- Job: holds one end of a syringe pump's lead screw and of its two guide rods, on a sheet steel deck.
- Datum: the block's inner face, the deck and the centre line.
- Screw: axis 12 mm up. Its 5.98 mm journal reaches 11 in, through a thrust bearing (6 x 12 x 4.5) and a bush (6 x 8 x 6).
- Rods: 5.98 mm, 43 to each side, 12 up, reaching 12 in.
- Deck: two slots, 4.5 by 6, lie 9.5 behind the face and 24 to each side. They let the block stand wherever the screw has no float. No splash or ethanol may reach them.
- Room: 25 mm of deck behind the face. A 15.5 mm knob passes over, its axis 35 up.
- Load: a stalled drive pushes outward with 2 x 178 N mm / (3.6 x tan 9.3°) = 600 N.
- Weight: at most 0.15 kg.
- 600 a year.

Three bores in line and a low weight call for a milled block of 6061-T6. It weighs about 0.11 kg; steel would weigh three times that. It is anodised against ethanol, with the fits masked.

- **Height 20 mm:** this leaves 1.75 mm of metal over the bearing's 12.5 mm seat and 7.2 mm of air under the passing knob.
- **Length 19 mm:** the rod holes are 14 deep and the screw's bore 13. All three stay blind, so no splash gets in from the outer end.
- **Fixing:** two M4 threads, 10 deep, are tapped from below. At 600 N the block tips about its outer edge, and each screw takes 600 x 12 / 9.5 / 2 = 380 N.
- **Rods:** an M4 set screw from below holds each one, 7 mm behind the face.
- **Seal:** a groove 1.35 deep runs round both deck slots. It squeezes a 1.8 mm O-ring by a quarter, and the ring still seals wherever the block ends up in its slots.

The model, in FreeCAD:

```python
"""End block."""

import FreeCAD as App
import Part
from FreeCAD import Vector

BLOCK_HALF = 57
CHAMFER = 3.5
CORNER = 0.5
AXIS_H = 12
END_L = 19
END_H = 20
RIDGE_H = 39
ROD_D = 6
ROD_Y = 43
ROD_HOLE = 14
ROD_SET = 7
MOUNT_Y = 24
THREAD_DEEP = 10
SEAL_IN = 3.5
SEAL_HALF = 30.5
SEAL_R = 5.5
GROOVE_W = 2.4
GROOVE_DEEP = 1.35
THRUST_H = 4.5
THRUST_SEAT = 12.5
SLEEVE_OD = 8
SLEEVE_HOLE = 13


def chamfered(half, low, high):
    """The end view of a block with its two upper edges chamfered."""
    return [(-half, low), (half, low), (half, high - CHAMFER), (half - CHAMFER, high), (CHAMFER - half, high), (-half, high - CHAMFER)]


def block_plan(xs):
    """The (y, x) outline of a fixed block from below, with its upright edges broken."""
    half = [(BLOCK_HALF - CORNER, xs[0]), (BLOCK_HALF, xs[0] + CORNER), (BLOCK_HALF, xs[1] - CORNER), (BLOCK_HALF - CORNER, xs[1])]
    mirrored = [(-y, x) for y, x in reversed(half)]
    return [mirrored[-1], *half, *mirrored[:-1]]


def prism(points, direction):
    """The closed outline through the points, extruded."""
    return Part.Face(Part.makePolygon(points + points[:1])).extrude(direction)


def seal_line(length, grow=0):
    """What the O-ring under a block of that length encloses, as deep as its groove."""
    x_size = length - 2 * (SEAL_IN - grow)
    y_size = 2 * (SEAL_HALF + grow)
    box = Part.makeBox(x_size, y_size, GROOVE_DEEP, Vector(-x_size / 2, -y_size / 2, 0))
    upright = [e for e in box.Edges if e.BoundBox.ZLength > GROOVE_DEEP / 2]
    return box.makeFillet(SEAL_R + grow, upright)


section = chamfered(BLOCK_HALF, 0, END_H)
length = END_L
side = -1
mounts = [END_L / 2]

block = prism([Vector(0, y, z) for y, z in section], Vector(side * length, 0, 0))
plan = [Vector(x, y, 0) for y, x in block_plan(sorted((0, side * length)))]
block = block.common(prism(plan, Vector(0, 0, RIDGE_H)))

inward = Vector(side, 0, 0)
holes = [
    Part.makeCylinder(SLEEVE_OD / 2, SLEEVE_HOLE, Vector(0, 0, AXIS_H), inward),
    Part.makeCylinder(THRUST_SEAT / 2, THRUST_H, Vector(0, 0, AXIS_H), inward),
]
for s in (-1, 1):
    holes.append(Part.makeCylinder(ROD_D / 2, ROD_HOLE, Vector(0, s * ROD_Y, AXIS_H), inward))
    for x in mounts:
        holes.append(Part.makeCylinder(2, THREAD_DEEP, Vector(side * x, s * MOUNT_Y, 0)))
        holes.append(Part.makeCylinder(1.65, THREAD_DEEP + 2.5, Vector(side * x, s * MOUNT_Y, 0)))
    holes.append(Part.makeCylinder(2, AXIS_H, Vector(side * ROD_SET, s * ROD_Y, 0)))
for hole in holes:
    block = block.cut(hole)

groove = seal_line(length, GROOVE_W / 2).cut(seal_line(length, -GROOVE_W / 2))
block = block.cut(groove.translated(Vector(side * length / 2, 0, 0)))

result = block.removeSplitter()
Part.show(result)
```
